In a clockwork speed governor a small steel worm spins at about 4,160 rpm and leans endwise on this piece with up to 0.55 N, through a pivot tip only 0.12 mm across. The piece lies on the outside of a brass bearing plate 4 mm wide and 12.5 high, and the worm pushes it away from that plate; measured from that plate's foot and centre line, the worm's axis is at 10.5 up and 1.1 to one side, an M1.6 pan head screw passes at 5.4 up on the centre line, and two loose-ended 0.8 mm steady pins end 0.05 below the surface at 3.2 and 7.6 up. It runs with a trace of oil for over ten million turns, and 300 are needed a year.

This is a wear surface more than a structural part. The tip presses with 0.55 / 0.0113 = 49 MPa while it spins, so the piece is hard spring steel strip, laser-cut without any later forming.

It takes the bearing plate's outline, 4 × 12.5 mm. That puts metal 2 mm above and 0.9 mm beside the worm's axis, and also covers both steady pins so that they can't creep out. The worm pushes it off the bearing plate, so it bends about its screw: 0.55 × 5.1 = 2.8 N mm. At 0.5 mm thick that makes 2.8 / 0.096 = 29 MPa across the screw's hole, which is little for this steel.

The only hole is 1.7 mm, for the M1.6 screw at 5.4 up. It lies on the centre line while the worm lies beside it, so a worn plate can be turned over and offers a fresh face to the pivot.

The model, in OpenSCAD:

```openscad
// End plate. Hard strip that takes the worm's thrust.

$fn = 96;

PLATE_T = 1.6;
BASE_Z = 4.4;
BASE_TOP = BASE_Z + PLATE_T;
WORM_Z = 16.5;
BRACKET_W = 4;
COCK_SCREW_Z = 5.4;

thickness = 0.5;

linear_extrude(thickness)
    difference() {
        translate([-BRACKET_W / 2, 0])
            square([BRACKET_W, WORM_Z - BASE_TOP + 2]);
        translate([0, COCK_SCREW_Z])
            circle(d = 1.7);
    }
```
